This is the dry chassis of an 11.5 kg robotic mower that gets hosed down (IP46); 20,000 are needed a year. With x across, y rearward from the drive axle and z up from the lawn, it carries two 42 mm gearmotors on the axle at z 110, whose housings have 46 mm spigots and bolt on at x ±162 in a 48 mm square. A 112 × 74 × 48 mm battery enters from below at y −71. A 227 mm cutter shield, rising to z 94 with its screws, and a 72 mm motor cup that passes up inside a bellows 96 mm across share the axis y 150; their 8 mm guide rods stand at (±52, 200) and a 16 mm screw bearing at (0, 220). Casters swivel in 12 mm sleeves at (±114, 350) and need free room up to z 124. Bumper arms slide just under z 77, tyres begin at x ±177.5, and a lid with a sponge cord closes the top at z 150.

Most of what must stay dry shares one open box, so I mould it in ABS with 3 mm walls and 1° draft, parted at the rim flange. Slides form the motor seats and the front fittings.

The floor lies at z 77 and steps up where something turns below. Over the shield it rises to z 100 within a radius of 118, which leaves about 5 mm round the rim. Behind y 258 it rises to z 126 for the casters. The battery's bay is 114.5 × 76.5 mm at its mouth, so the pack still slides in where draft narrows it.

A well of 106 mm bore stands up to z 122 and gives the bellows a rim above the floor. The rod sockets are 7.92 mm for a press fit and 12 mm deep, with 2 mm of floor left below, so they don't leak. Along the flange a 3 mm tongue presses into the lid's cord.

The part in FreeCAD (millimetres):

```python
"""Tub."""

import math
import FreeCAD as App
import Part
from FreeCAD import Vector

WALL = 3
RIB = 1.8
DRAFT = 1
COVE = 1.5
RIB_COVE = 0.8
BOSS_D, PILOT_D, CLEAR_D = 8.4, 3.1, 4.4  # for tapping screws of 3.9
SMALL_BOSS_D = 6.4
SMALL_PILOT_D = 2.3
TINY_BOSS_D = 5
TINY_PILOT_D = 1.7
BODY_POSTS = [(172, -118), (178, 140), (158, 391)]  # each side
CARRIER_BACK, CARRIER_SCREW = -153, (63, 137)
BUMPER_Y = -215
BUMPER_GUIDE = (129.5, -118)
BUMPER_MID = 95
BUMPER_SPRING_X, BUMPER_SPRING_Y = 62, (BUMPER_Y + 6.5, -136)
AXLE_Z = 110
CASTER_X = 114
CASTER_Y = 350
BUSH_D = (12.6, 12)
CASTER_TUBE = (126, 156)
TUBE_D = 18.6
TUB_HALF, TUB_Y, TUB_CORNER, FLOOR_Z, RIM_Z = 152, (-135, 385), 35, 77, 150
FLANGE_W = 14
TONGUE = 3
LID_SCREWS = [(161, -70), (161, 50), (161, 160), (161, 260), (161, 345), (90, -144), (60, 394)]
DECK_R, DECK_Z, STEP_Y, STEP_Z = 118, 100, 258, 126  # the floor rises over the disc, and again over the casters
SEAT_X = 162
SEAT_BORE = 46
SEAT_SCREW = 24
GROMMET_D = 12
CHARGE_GROMMET_Z = 136
BAY_Y = -71
BAY_SIZE = (114.5, 76.5)
BAY_Z = 126
PACK_LEAD = (-30, -98)
STRAP_SCREW = 66
HATCH_SCREWS = [(-85, -108), (85, -108), (-85, -34), (85, -34), (0, -122), (0, -20)]
GEARBOX_D = 42
DISC_Y = 150
CUT_TRAVEL = 40
WELL_R = 53
WELL_Z = 122
CLAMP_Z = 123.3
CLAMP_SCREW_R = 61.5
ROD = (52, 50)
ROD_D = 8
ROD_L = 80
SLEEVE_Z = (154, 182)
LEAD_Y = 70
LEAD_Z = (105, 110, 180.7, 187, 195.5)
BRIDGE_FOOT = (86, 114)
BRIDGE_SCREWS = [(78, 50), (78, 94)]
MAIN_AT, MAIN_SIZE = (0, -14, 138), (160, 142)
MAIN_SCREWS = [(50, -78), (50, -40), (30, 50)]
HALL_SCREW = 11
HOME_AT, LIFT_HALL, BUMPER_HALL = (0, 79.5, 123), (92.5, 170.3), (109, -117, 85)
VISION_AT = (116, -73, 92)
VISION_SCREWS = (44, 56)
ANTENNA_AT = (0, 320, 139)
ANTENNA_SCREWS = 86


def slope(degrees):
    return math.tan(math.radians(degrees))


def polar(radius, degrees, x=0, y=0):
    return x + radius * math.cos(math.radians(degrees)), y + radius * math.sin(math.radians(degrees))


def both(places):
    """Each place, and its mirror image on the left."""
    return [(side * x, *rest) for x, *rest in places for side in (-1, 1)]


def rect(x0, x1, y0, y1, r=0):
    return [(x0, y0, r), (x1, y0, r), (x1, y1, r), (x0, y1, r)]


def centred(width, length, r=0, x=0, y=0):
    return rect(x - width / 2, x + width / 2, y - length / 2, y + length / 2, r)


def contour(corners, inset=0, z=0):
    """A closed outline through corners (x, y, radius), moved inward by inset."""
    if sum(a[0] * b[1] - a[1] * b[0] for a, b in zip(corners, corners[1:] + corners[:1])) < 0:
        corners = corners[::-1]
    bends = []
    for a, b, c in zip(corners[-1:] + corners[:-1], corners, corners[1:] + corners[:1]):
        u, v = Vector(b[0] - a[0], b[1] - a[1], 0), Vector(c[0] - b[0], c[1] - b[1], 0)
        u.normalize()
        v.normalize()
        turn, inward = math.atan2(u.cross(v).z, u.dot(v)), Vector(-u.y - v.y, u.x + v.x, 0)
        inward.normalize()
        corner, sign = Vector(b[0], b[1], z) + inward * (inset / math.cos(turn / 2)), math.copysign(1, turn)
        r = max(b[2] - sign * inset, 0.3) if len(b) > 2 and b[2] else 0
        run = r * math.tan(abs(turn) / 2)
        bends.append((corner - u * run, corner + inward * (sign * r * (1 / math.cos(turn / 2) - 1)), corner + v * run))
    edges = []
    for bend, following in zip(bends, bends[1:] + bends[:1]):
        if (bend[2] - bend[0]).Length > 1e-6:
            edges.append(Part.Arc(*bend).toShape())
        if (following[0] - bend[2]).Length > 1e-6:
            edges.append(Part.LineSegment(bend[2], following[0]).toShape())
    return Part.Wire(edges)


def stack(corners, levels):
    """One outline carried through levels (z, inset), with straight walls between them."""
    return Part.makeLoft([contour(corners, inset, z) for z, inset in levels], True, True)


def prism(corners, z0, z1, draft=0, inset=0):
    """An outline carried from z0 to z1; it narrows toward z1 by the draft."""
    if not draft:
        return Part.Face(contour(corners, inset, z0)).extrude(Vector(0, 0, z1 - z0))
    return stack(corners, [(z0, inset), (z1, inset + abs(z1 - z0) * slope(draft))])


def turned(profile):
    """A profile of corners (r, z) revolved about Z."""
    outline = Part.makePolygon([Vector(r, 0, z) for r, z in profile + profile[:1]])
    return Part.Face(outline).revolve(Vector(0, 0, 0), Vector(0, 0, 1), 360)


def peg(d, z0, z1, draft=0):
    """A round of diameter d at z0, which narrows toward z1 by the draft."""
    return turned([(0, z0), (d / 2, z0), (d / 2 - abs(z1 - z0) * slope(draft), z1), (0, z1)])


def pilot(d, z0, z1):
    """A cored hole from its mouth at z0, with a lead-in."""
    lead = math.copysign(0.5, z1 - z0)
    return turned([(0, z0), (d / 2 + 0.5, z0), (d / 2, z0 + lead), (d / 2 - abs(z1 - z0) * slope(0.52), z1), (0, z1)])


def grid(width, length, x=0, y=0):
    return [corner[:2] for corner in centred(width, length, 0, x, y)]


def copies(shape, places):
    """A copy of a shape at each place."""
    return [shape.translated(Vector(*place)) for place in places]


def placed(shape, placement):
    return shape.transformed(placement.toMatrix())


def sharp(part, where=lambda point: True, least=53):
    """The edges of a piece's inside corners that turn by more than the least angle and whose middle passes the test."""
    sides, found = {}, []
    for face in part.Faces:
        for edge in face.Edges:
            sides.setdefault(edge.hashCode(), []).append(face)
    for edge in part.Edges:
        faces = sides[edge.hashCode()]
        if len(faces) != 2:
            continue
        middle = edge.valueAt(edge.getParameterByLength(edge.Length / 2))
        if not where(middle):
            continue
        n1, n2 = (face.normalAt(*face.Surface.parameter(middle)) for face in faces)
        if n1.cross(n2).Length > math.sin(math.radians(least)):
            # at an inside corner the first face lies on the open side of the second
            across = n2 - n1 * n1.dot(n2)
            across.normalize()
            if faces[0].distToShape(Part.Vertex(middle + across * 0.05))[0] < 0.01:
                found.append(edge)
    return found


def at_height(*heights):
    return lambda point: any(abs(point.z - z) < 0.01 for z in heights)


def eased(solid, r):
    """A solid with its upper rim rounded."""
    top = max(e.CenterOfMass.z for e in solid.Edges)
    return solid.makeFillet(r, [e for e in solid.Edges if e.CenterOfMass.z > top - 0.001])


def from_front(solid):
    """A solid drawn in (x, z) and along -y, stood up."""
    return solid.rotated(Vector(0, 0, 0), Vector(1, 0, 0), 90)


def from_side(solid):
    """A solid drawn in (y, z) and along x, stood up."""
    return solid.rotated(Vector(0, 0, 0), Vector(1, 1, 1), 120)


TUB = rect(-TUB_HALF, TUB_HALF, *TUB_Y, TUB_CORNER)
DECK_TOP, STEP_TOP, FLOOR_TOP = DECK_Z + WALL, STEP_Z + WALL, FLOOR_Z + WALL
ROD_PLACES, LEAD_PLACE = both([(ROD[0], DISC_Y + ROD[1])]), (0, DISC_Y + LEAD_Y)
CLAMP_SCREWS = [polar(CLAMP_SCREW_R, 60 * k, 0, DISC_Y) for k in range(6)]
BRIDGE_PLACES = both([(x, DISC_Y + y) for x, y in BRIDGE_SCREWS])
HALL_PLACES = [App.Placement(Vector(*HOME_AT), App.Rotation())]
HALL_PLACES += [App.Placement(Vector(side * LIFT_HALL[0], CASTER_Y, LIFT_HALL[1]), App.Rotation(Vector(0, 0, 1), -90 * side)) for side in (-1, 1)]
BUMPER_HALL_SCREWS = both([(BUMPER_HALL[0] + x, BUMPER_HALL[1]) for x in (-HALL_SCREW, HALL_SCREW)])
AXLES = [App.Placement(Vector(side * SEAT_X, 0, AXLE_Z), App.Rotation(Vector(0, 1, 0), 90 * side)) for side in (-1, 1)]


def deck_outline(inset, z):
    """The outline of the disc's room: round in front, square behind."""
    r, rear = DECK_R - inset, STEP_Y + 20 - inset
    left, right = Vector(-r, DISC_Y, z), Vector(r, DISC_Y, z)
    front = Part.Arc(left, Vector(0, DISC_Y - r, z), right).toShape()
    return Part.Wire([front] + Part.makePolygon([right, Vector(r, rear, z), Vector(-r, rear, z), left]).Edges)


def tub_recesses(grow):
    """What rises into the floor from below: the room of the disc, the step over the casters and the battery's bay."""
    base, top = FLOOR_Z - 2, DECK_Z + grow
    deck = Part.makeLoft([deck_outline(-grow, base), deck_outline((top - base) * slope(DRAFT) - grow, top)], True, True)
    step = prism(rect(-200, 200, STEP_Y, 420), base, STEP_Z + grow, DRAFT, -grow)
    bay = prism(centred(*BAY_SIZE, 5, 0, BAY_Y), base, BAY_Z + grow, DRAFT, -grow)
    return [eased(shape, COVE + grow) for shape in (deck, step, bay)]


def pillar(base, top, boss, pilot_d):
    """A tall boss, cored from below: its body and its two holes."""
    neck, r = top - 11, boss / 2 + 1.2
    foot = r + (neck - base) * slope(DRAFT)
    body = turned([(0, base + 1), (foot, base + 1), (r, neck - 1), (boss / 2 + 0.1, neck + 1), (boss / 2, top), (0, top)])
    return body, [peg(2 * foot - 4, base, neck - 1.5, DRAFT), pilot(pilot_d, top, top - 9)]


def tub_bosses():
    """Bodies and holes of all that is screwed to the tub from above or below."""
    bodies, holes = [], []

    def stand(places, body, *cored):
        bodies.extend(copies(body, places))
        for hole in cored:
            holes.extend(copies(hole, places))

    def boss(places, floor, top, d=SMALL_BOSS_D, pilot_d=SMALL_PILOT_D):
        stand(places, peg(d, top, floor - 1, -DRAFT), pilot(pilot_d, top, floor - 0.5))

    def blind(places, depth, d, pilot_d):
        stand(places, peg(d, FLOOR_Z + depth + 2, FLOOR_Z + 1, -DRAFT), pilot(pilot_d, FLOOR_Z, FLOOR_Z + depth))

    def tall(places, base, top, d, pilot_d):
        body, cored = pillar(base, top, d, pilot_d)
        stand(places, body, *cored)

    boss(both(MAIN_SCREWS[:2]), BAY_Z + WALL, MAIN_AT[2])
    tall(both(MAIN_SCREWS[2:]), DECK_Z, MAIN_AT[2], SMALL_BOSS_D, SMALL_PILOT_D)
    boss(BUMPER_HALL_SCREWS, FLOOR_TOP, BUMPER_HALL[2], TINY_BOSS_D, TINY_PILOT_D)
    boss(grid(*VISION_SCREWS, *VISION_AT[:2]), FLOOR_TOP, VISION_AT[2])
    boss(grid(ANTENNA_SCREWS, ANTENNA_SCREWS, *ANTENNA_AT[:2]), STEP_TOP, ANTENNA_AT[2])
    boss(CLAMP_SCREWS, DECK_TOP, CLAMP_Z)
    boss(BRIDGE_PLACES, DECK_TOP - 1, BRIDGE_FOOT[1], BOSS_D, PILOT_D)
    for place, base in zip(HALL_PLACES, (DECK_Z, STEP_Z, STEP_Z)):
        screws = [place.multVec(Vector(side * HALL_SCREW, 0, 0)) for side in (-1, 1)]
        tall([(screw.x, screw.y) for screw in screws], base, place.Base.z, TINY_BOSS_D, TINY_PILOT_D)
    blind(HATCH_SCREWS, 10, BOSS_D, PILOT_D)
    blind(both([BUMPER_GUIDE]), 9.5, BOSS_D, PILOT_D)
    blind(both([(STRAP_SCREW, BAY_Y)]), 9.5, SMALL_BOSS_D, SMALL_PILOT_D)
    stand(both(LID_SCREWS), peg(BOSS_D, RIM_Z - 13.5, RIM_Z - 1, -DRAFT), pilot(PILOT_D, RIM_Z, RIM_Z - 11))
    return bodies, holes


def motor_seat():
    """The collar and screw bosses round a gearmotor, about its axis; and the holes in them."""
    depth, r = TUB_HALF - SEAT_X - 2.5, SEAT_BORE / 2
    screws = grid(2 * SEAT_SCREW, 2 * SEAT_SCREW)
    rib = prism(rect(r, SEAT_SCREW * math.sqrt(2), -0.9, 0.9), -1, depth, -DRAFT)
    ribs = [rib.rotated(Vector(0, 0, 0), Vector(0, 0, 1), 45 + 90 * k) for k in range(4)]
    collar = peg(SEAT_BORE + 7.6, 0, depth, -DRAFT)
    seat = collar.multiFuse(ribs + copies(peg(BOSS_D, 0, depth, -DRAFT), screws)).removeSplitter()
    bore = turned([(0, 0), (r + 1.9, 0), (r + 1.6, -0.4), (r + 1.6, -2.7), (r + 0.25, -2.7), (r + 0.1, depth - 3), (0, depth - 3)])
    return seat, [bore] + copies(pilot(PILOT_D, 0, -10.5), screws)


TUB_LEAN = (RIM_Z - FLOOR_Z) * slope(DRAFT)


def tub_room():
    return stack(TUB, [(FLOOR_TOP, TUB_LEAN + WALL), (RIM_Z + TONGUE + 1, WALL - 0.1)])


bodies, holes = tub_bosses()
seat, seat_holes = motor_seat()
tube_z0, tube_z1 = CASTER_TUBE
rod_foot, socket_top = SLEEVE_Z[1] - ROD_L, SLEEVE_Z[0] - CUT_TRAVEL  # each rod is pressed down onto its socket's floor
wall_y, cradles = -TUB_Y[0], [side * (MAIN_SIZE[0] / 2 - 2.5) for side in (-1, 1)]
casters = both([(CASTER_X, CASTER_Y)])

hollow = tub_room()
for recess in tub_recesses(WALL):
    hollow = hollow.cut(recess)

tub = stack(TUB, [(FLOOR_Z, TUB_LEAN + 2.5), (FLOOR_Z + 2.5, TUB_LEAN), (RIM_Z - WALL - 0.5, 0.06), (RIM_Z - WALL, -FLANGE_W + 0.05), (RIM_Z, -FLANGE_W)])
tub = tub.fuse(prism(TUB, RIM_Z, RIM_Z + TONGUE, 3))
for recess in tub_recesses(0):
    tub = tub.cut(recess)
tub = tub.cut(hollow)
tub = tub.makeFillet(COVE, sharp(tub, lambda point: point.z < RIM_Z - 1))
tub = tub.makeFillet(RIB_COVE, sharp(tub, at_height(RIM_Z)))

# the well of the cutter, the sockets of its rods and screw, the casters' tubes and the motors' cradles
parts = copies(peg(2 * WELL_R + 6, DECK_Z + 1, WELL_Z, DRAFT), [(0, DISC_Y)])
parts += copies(peg(22, DECK_Z + 1, LEAD_Z[1] + 1, DRAFT), [LEAD_PLACE])
parts += copies(peg(ROD_D + 6.4, DECK_Z + 1, socket_top, DRAFT), ROD_PLACES)
parts += copies(peg(TUBE_D, STEP_Z + 1, tube_z1, 0.6), casters)
parts += [prism(centred(2.8, 60, 0, x, 0), FLOOR_Z + 1, MAIN_AT[2], 0.55) for x in cradles]  # their horns back the main board's sockets
tub = tub.multiFuse(parts)
tub = tub.makeFillet(RIB_COVE, sharp(tub))
tub = tub.multiFuse([prism(rect(x - 1.1, x + 1.1, 2.5 - wall_y, BAY_Y - BAY_SIZE[1] / 2 - 0.8), FLOOR_Z + 1, BUMPER_MID + 5, 0.6) for x, in both([(BUMPER_SPRING_X - 7,)])])  # struts behind the bumper's pads
tub = tub.multiFuse([prism(centred(RIB + 0.4, 46, 0, x, y), STEP_Z + 1, tube_z1 - 12, 0.6) for x, y in casters])
tub = tub.multiFuse(bodies)
tub = tub.multiFuse([placed(seat, axle) for axle in AXLES])

ears = []
for x, y in both(BODY_POSTS):  # ears under the body's posts
    near = (math.copysign(TUB_HALF - TUB_CORNER, x), min(max(y, TUB_Y[0] + TUB_CORNER), TUB_Y[1] - TUB_CORNER))
    way = math.degrees(math.atan2(y - near[1], x - near[0]))
    reach = math.dist((x, y), near) - TUB_CORNER + 1.8
    ear = App.Placement(Vector(x, y, 0), App.Rotation(Vector(0, 0, 1), way))
    ears.append(placed(prism([(-16, -9), (7, -7, 6), (7, 7, 6), (-16, 9)], RIM_Z, RIM_Z - WALL + 0.2, DRAFT), ear))
    side_view = prism([(-reach - 1, RIM_Z), (-reach - 1, RIM_Z - 13.5), (0.5, RIM_Z - 2.5), (0.5, RIM_Z)], -2, 2)
    gusset = prism(rect(-reach, 1, -1, 1), RIM_Z - 1, RIM_Z - 14, 0.6).common(from_front(side_view)).Solids[0]
    ears += [placed(copy, ear) for copy in copies(gusset, [(0, -5.6), (0, 5.6)])]
tub = tub.multiFuse(ears)

# in front: the springs' spigots and the contact carrier's bosses
spring, carrier = both([(BUMPER_SPRING_X, 0, BUMPER_MID)]), both([(CARRIER_SCREW[0], 0, CARRIER_SCREW[1])])
pad = -BUMPER_SPRING_Y[1]
spigot = turned([(0, wall_y - 2), (9.6, wall_y - 2), (9.5, pad), (4.6, pad), (4.4, pad + 11), (3.9, pad + 12), (0, pad + 12)])
tub = tub.multiFuse(copies(from_front(spigot), spring) + copies(from_front(peg(BOSS_D, -CARRIER_BACK, wall_y - 2, -DRAFT)), carrier))
tub = tub.removeSplitter()
holes += copies(from_front(peg(5.2, pad + 12, wall_y - 0.5, DRAFT)), spring)
holes += copies(from_front(pilot(PILOT_D, -CARRIER_BACK, wall_y)), carrier)
holes += copies(from_front(peg(GROMMET_D, wall_y - 6, wall_y + 2)), [(0, 0, CHARGE_GROMMET_Z)])

holes += [placed(hole, axle) for axle in AXLES for hole in seat_holes]
r = GEARBOX_D / 2 + 0.3
cradle = from_side(prism([(-r, -r, r - 0.3), (r, -r, r - 0.3), (r + 0.6, 30), (-r - 0.6, 30)], -3, 3))
holes += copies(cradle, [(x, 0, AXLE_Z) for x in cradles])
holes += copies(peg(2 * WELL_R, DECK_Z - 1, WELL_Z + 1, DRAFT), [(0, DISC_Y)])
holes += [prism(centred(18, 12, 3, *PACK_LEAD), BAY_Z - 1, BAY_Z + WALL + 1)]
holes += copies(turned([(0, DECK_TOP), (6, DECK_TOP), (6, LEAD_Z[0]), (7.98, LEAD_Z[0]), (7.98, LEAD_Z[1]), (8.5, LEAD_Z[1] + 1), (0, LEAD_Z[1] + 1)]), [LEAD_PLACE])
holes += copies(turned([(0, rod_foot), (ROD_D / 2 - 0.04, rod_foot), (ROD_D / 2 - 0.04, socket_top - 1), (ROD_D / 2 + 0.4, socket_top), (0, socket_top)]), ROD_PLACES)
foot, neck = (d / 2 for d in BUSH_D)
holes += copies(turned([(0, tube_z0), (foot + 0.4, tube_z0), (foot, tube_z0 + 0.6), (neck, tube_z1), (0, tube_z1)]), casters)
holes += copies(peg(CLEAR_D, RIM_Z - 5, RIM_Z + 1), both(BODY_POSTS))

result = tub.cut(holes)
Part.show(result)
```
